- Closes the left flank of a drone's hub between the side arm and the nose arm, and holds the canopy's edge there.
- Datum: x to the left from the centre line, y forward from the side arm's axis, z up from the lower plate's top face.
- Upper plate: underside at z = 50. Its edge runs at x = 225 to y = 40, then straight to x = 204.4, y = 300.6. The lower plate's edge lies 11 mm inside that line.
- Arm blocks, 40 mm wide, stand at both ends: one centred on y = 0, one on x = 190, y = 315, pointing 45° forward. Plates and blocks are already in place when the panel goes in.
- 3.4 mm holes in the lower plate at (204.9, 90.9) and (192.5, 247.3).
- 3.4 mm hole in the upper plate at (208.7, 169.8), where an M3 canopy screw comes down. It is undone often.
- Load: knocks from hands and crates, no flight load. Showers and mud.
- 100 a year.

The panel has to enter from outside between two fixed plates, so it is a channel: a 2 mm wall with a flange reaching inward along each plate, 9 mm at the lower one and 11 mm at the upper. The lowest 11 mm of the wall slope at 45°, from the lower plate's edge out to the upper one's. The ends stay 0.7 mm clear of the arm blocks. In height the panel is 49.6 mm in the 50 mm gap. Powder printing can leave it 0.3 mm over: a panel of the full 50 mm would then jam, while this one still has 0.1 mm to spare. The canopy's screw draws the upper flange up against its plate.

Two bosses, 7 mm across and 8.5 high, stand over the lower plate's holes and take 2.9 mm thread-forming screws from below. The canopy's screw is undone often and would wear out a thread in plastic. Its boss is 9.5 mm across, with a 4 mm hole for a brass M3 insert.

I print it in PA12 from powder. The holes run upright in a channel that opens sideways, so a mould would need slides for them, and 100 a year don't call for a mould.

The model, in CadQuery:

```python
"""Left front panel. Here x points to the right, so the panel lies at negative x, and the lower plate's top face is at z = 486."""

import math
import cadquery as cq

PILOT = {2.2: 1.7, 2.9: 2.3}  # for thread-forming screws in PA12
INSERT_D = 4
BELLY, PLATE, HUB_GAP = 484, 2, 50
FLOOR = BELLY + PLATE
CEILING = FLOOR + HUB_GAP
PANEL_TOP = CEILING - 0.4  # a panel printed 0.3 mm over still slides in under the upper plate
HUB_CHAMFER, WALL, PANEL_FLANGE, PANEL_PLAY, PANEL_END_PLAY = 11, 2, 9, 0.3, 0.7
WAIST_Y = 40  # the hub's sides are parallel up to here
PANEL_SCREWS_AT, PANEL_BOSS = (0.2, 0.8), (7, 8.5)  # a panel slides in between the plates and is screwed from below
RIM_IN, SILL_IN = 6, 16  # the canopy's screws and the panels' screws, from the hub's outline
INSERT_AT = 0.5  # the canopy's screw along the panel, clear of the satellite antennas
ROOT_Z = 522
SIDE_ROOT, NOSE_ROOT = (-225, 0, 180), (-190, 315, 135)  # x, y, heading
BLOCK_L = 30
BLOCK_W = 40


def root_corners(x, y, heading):
    half = BLOCK_W / 2 + PANEL_PLAY
    c, s = math.cos(math.radians(heading)), math.sin(math.radians(heading))
    return [cq.Vector(x - v * s, y + v * c, 0) for v in (-half, half)]


NOSE_CORNER = root_corners(*NOSE_ROOT)[1]
WAIST_CORNER = cq.Vector(SIDE_ROOT[0], WAIST_Y, 0)
EDGE = WAIST_CORNER - NOSE_CORNER
INWARD = cq.Vector(0, 0, 1).cross(EDGE.normalized())


def on_edge(share, inset):
    spot = NOSE_CORNER + EDGE * share + INWARD * inset
    return spot.x, spot.y


def hub_wall():
    """The hub's wall with its chamfer and two flanges, between two root blocks."""
    knee = FLOOR + HUB_CHAMFER
    lean = WALL * (math.sqrt(2) - 1)
    # distance in from the hub's outline, height
    profile = [
        (HUB_CHAMFER, FLOOR),
        (0, knee),
        (0, PANEL_TOP),
        (WALL + PANEL_FLANGE, PANEL_TOP),
        (WALL + PANEL_FLANGE, PANEL_TOP - WALL),
        (WALL, PANEL_TOP - WALL),
        (WALL, knee + lean),
        (HUB_CHAMFER + lean, FLOOR + WALL),
        (HUB_CHAMFER + PANEL_FLANGE, FLOOR + WALL),
        (HUB_CHAMFER + PANEL_FLANGE, FLOOR),
    ]

    # the section lies in the mitre at the waist's corner, and the wall runs from it both ways
    side_inward = cq.Vector(1, 0, 0)
    mitre = (INWARD + side_inward) * (1 / (1 + INWARD.dot(side_inward)))
    points = [WAIST_CORNER + mitre * inset + cq.Vector(0, 0, z) for inset, z in profile]
    section = cq.Face.makeFromWires(cq.Wire.makePolygon(points, close=True))
    front = cq.Solid.extrudeLinear(section, EDGE * -1)
    side = cq.Solid.extrudeLinear(section, cq.Vector(0, -WAIST_Y, 0))
    wall = cq.Workplane(obj=front).union(cq.Workplane(obj=side))

    for x, y, heading in (SIDE_ROOT, NOSE_ROOT):
        block = (
            cq.Workplane("XY")
            .box(4 * BLOCK_L, BLOCK_W + 2 * PANEL_END_PLAY, 2 * HUB_GAP)
            .rotate((0, 0, 0), (0, 0, 1), heading)
            .translate((x, y, ROOT_Z))
        )
        wall = wall.cut(block)
    return wall


def make_left_front_panel():
    screws = cq.Workplane("XY", origin=(0, 0, FLOOR)).pushPoints(
        [on_edge(share, SILL_IN) for share in PANEL_SCREWS_AT]
    )
    seat = cq.Workplane("XY", origin=(*on_edge(INSERT_AT, RIM_IN), PANEL_TOP))
    return (
        hub_wall()
        .union(screws.circle(PANEL_BOSS[0] / 2).extrude(PANEL_BOSS[1]))
        .cut(screws.circle(PILOT[2.9] / 2).extrude(PANEL_BOSS[1]))
        .union(seat.circle(9.5 / 2).extrude(-9))
        .cut(seat.circle(INSERT_D / 2).extrude(-7))
    )


result = make_left_front_panel()
```
